The swivelling rear wheel of a small indoor robot hangs from this fixed plate. Its top face is the datum. Four M3 posts stand on it in a 29 x 22.5 mm pattern about the swivel axis, with screws from below whose heads are 5 mm wide and 1.8 mm high. Underneath, twenty loose 2.5 mm balls run on a circle of 8.2 mm radius, and a rivet with a 5 mm tail on the axis is spread over the plate. The turning fork, 11.8 mm in radius with legs that trail further out, has its top 0.65 mm below the balls' centres and must pass under the screw heads. The wheel brings up to 5 N, 13.5 mm off the axis. Yearly quantity is 20,000.

Pressing turns one piece of 0.8 mm DC01 into mounting plate and ball race together. It is case-hardened, as the balls roll directly on it, and zinc-plated.

The centre is dished by 2.3 mm. With the race pressed into the dish's floor, the balls' centres lie 3.0 mm below the top face and the fork's top 3.7 mm. The screw heads end at 2.6 mm, so the fork passes 1.1 mm under them. The dish also stiffens the thin sheet against the offset load.

The race is a ring bead with 32 degree flanks. Its inside radius is 1.3 mm, close to the ball's 1.25 mm, so each ball sits in a groove that guides it.

The outline is about 37.3 x 32.5 mm with slightly waisted ends and 4 mm corners. The four holes are 3.4 mm; the rivet's is 5.1 mm.

CAD program (CadQuery, mm):

```python
"""Caster plate."""

import math
import cadquery as cq

M3_HOLE = 3.4
END_PLAY = 0.1
CASTER_HOLES = (29, 22.5)
STEEL, CASTER_L, CASTER_W, CASTER_CORNER, CASTER_WAIST = 0.8, 38, 32.5, 4, 1.6
DISH_R, DISH_FLAT_R, DISH_DEPTH = 14.8, 12.8, 2.3
RACE_R = 8.2
RACE_BEND = 1.7
RACE_SLOPE = 32
RACE_HALF = 2.6
KING_D = 5
RACE_RISE = RACE_HALF * math.tan(math.radians(RACE_SLOPE))


def pressed_ring(mid_line):
    """Sheet of even thickness, turned about z through a rounded mid line."""
    line = cq.Wire.makePolygon([cq.Vector(r, 0, z) for r, z in mid_line]).fillet(RACE_BEND)
    return (
        cq.Workplane("XZ")
        .newObject(line.offset2D(STEEL / 2))
        .toPending()
        .revolve(360, (0, 0, 0), (0, 1, 0))
    )


def caster_plate_form():
    """The plate as pressed, before it is trimmed; z = 0 is its top."""
    top, low = -STEEL / 2, -STEEL / 2 - DISH_DEPTH
    # the sheet starts inside the kingpin hole
    return pressed_ring([
        (KING_D / 4, low),
        (RACE_R - RACE_HALF, low),
        (RACE_R, low + RACE_RISE),
        (RACE_R + RACE_HALF, low),
        (DISH_FLAT_R, low),
        (DISH_R, top),
        (CASTER_L, top),
    ])


form = caster_plate_form()
x, y = CASTER_L / 2 + 0.8, CASTER_W / 2
waist = CASTER_L / 2 - CASTER_WAIST
plate = (
    cq.Workplane("XY")
    .moveTo(-x, -y)
    .lineTo(x, -y)
    .threePointArc((waist, 0), (x, y))
    .lineTo(-x, y)
    .threePointArc((-waist, 0), (-x, -y))
    .close()
    .extrude(2 * DISH_DEPTH, both=True)
    .edges("|Z")
    .fillet(CASTER_CORNER)
    .faces(">Z")
    .workplane(origin=(0, 0, 0))
    .rarray(*CASTER_HOLES, 2, 2)
    .hole(M3_HOLE)
    .faces(">Z")
    .workplane(origin=(0, 0, 0))
    .hole(KING_D + END_PLAY)
    .intersect(form)
)

result = plate
```
